A toothed belt drives the forearm roll of our welding robot, in a case at the back of the elbow. The case needs a lid that seals to IP54 and also holds a cable sleeve.

Datum: the elbow axis, x forward, y left, z up. The case's edge is milled at x = 39.8, with 0.8 for a gasket. Its outline wraps circles (y, z, radius; minus means hollow): (0, 190, 70), (75, 108, -40), (141, 160, 12), (141, 220, 12), (75, 272, -40). M4 threads: four at radius 62 from (0, 190), at 70, 145, 215 and 290°, and two at (147, 166) and (147, 214).

The sleeve, 29 across, passes at (0, 190). Its 58 mm flange rests on the lid's outside with an O-ring, and has three M3 holes on a 48 circle, the first at 90°. The motor's shaft ends at x = 42. Annual need: 400.

Nothing has to stand out from this lid, since the shaft ends 3 mm short of its inner face at x = 39. A flat plate does it: 5052 aluminium, laser-cut to the case's outline, which needs no mould or pattern at 400 a year.

It is 3 mm thick. That gives the sleeve's M3 screws six turns of thread in the lid itself, so no nuts are needed inside the belt case. It is not stiff enough for a gasket of solid rubber. On each long side two screws stand 130 mm apart, and 1 mm rubber, 8 wide and squeezed to 0.8, pushes back with about 8 N/mm. On half the lid's width, 42 mm, that gives a bow of 8 x 130⁴ / (384 x 70,000 x 94.5) = 0.9 mm, far more than the squeeze of 0.2, so water could get in. The gasket must be closed-cell sponge, 1.5 mm thick, with the M4 screws set in threadlocker and turned in only until the gap is 0.8. It pushes back with about 1 N/mm, which bows the plate 0.1 mm of a squeeze of 0.7.

The sleeve's hole is 29.4, which leaves 0.2 mm all round; the O-ring under the flange does the sealing there. The three M3 threads go right through the lid outside the O-ring, so their screws are set with threadlocker, which closes them. The six M4 holes are 4.5 wide. The three threads are tapped in a jig, then the edges are tumbled and the lid is painted.

The model, in CadQuery:

```python
"""Belt lid."""

import math
import cadquery as cq

ELBOW_OFFSET = 190
CENTRE = (0, 0)
J4_AT = (0, ELBOW_OFFSET)
CLEAR = {3: 3.4, 4: 4.5, 5: 5.5, 6: 6.6, 8: 9, 10: 11, 12: 13.5, 16: 18}


def polar(r, angle, at=CENTRE):
    return at[0] + r * math.cos(math.radians(angle)), at[1] + r * math.sin(math.radians(angle))


def ring(pcd, count, start=0, at=CENTRE):
    return [polar(pcd / 2, start + 360 * k / count, at) for k in range(count)]


def contour(workplane, circles):
    """The wire of lines and arcs that wraps the circles counter-clockwise; a hollow corner has a negative radius."""
    ways = [
        math.atan2(b[1] - a[1], b[0] - a[0]) - math.asin((b[2] - a[2]) / math.dist(a[:2], b[:2]))
        for a, b in zip(circles, circles[1:] + circles[:1])
    ]
    for i, ((u, v, r), come, go) in enumerate(zip(circles, ways[-1:] + ways, ways)):
        sweep = (go - come) % math.tau if r > 0 else -((come - go) % math.tau)
        start, middle, end = [
            (u + r * math.sin(a), v - r * math.cos(a)) for a in (come, come + sweep / 2, go)
        ]
        workplane = workplane.moveTo(*start) if i == 0 else workplane.lineTo(*start)
        workplane = workplane.threePointArc(middle, end)
    return workplane.close()


SHAFT_LENGTH = 30
J4_MOTOR = 72
BELT_FACE = J4_MOTOR - SHAFT_LENGTH - 3  # the lid clears the motor's shaft
BELT_CASE = [
    (0, ELBOW_OFFSET, 70),
    (75, ELBOW_OFFSET - 82, -40),
    (141, ELBOW_OFFSET - 30, 12),
    (141, ELBOW_OFFSET + 30, 12),
    (75, ELBOW_OFFSET + 82, -40),
]
BELT_LID_SCREWS = [polar(62, a, J4_AT) for a in (70, 145, 215, 290)] + [(147, ELBOW_OFFSET + k * 24) for k in (1, -1)]

BELT_LID_T = 3
SLEEVE_D = 29
SLEEVE_THREAD = 3
SLEEVE_SCREWS = ring(48, 3, 90, J4_AT)

result = (
    contour(cq.Workplane("YZ", origin=(BELT_FACE - BELT_LID_T, 0, 0)), BELT_CASE)
    .extrude(BELT_LID_T)
    .pushPoints(BELT_LID_SCREWS)
    .circle(CLEAR[4] / 2)
    .cutThruAll()
    .pushPoints([J4_AT])
    .circle((SLEEVE_D + 0.4) / 2)
    .cutThruAll()
    # sleeve screws
    .pushPoints(SLEEVE_SCREWS)
    .circle(SLEEVE_THREAD / 2)
    .cutThruAll()
)
```
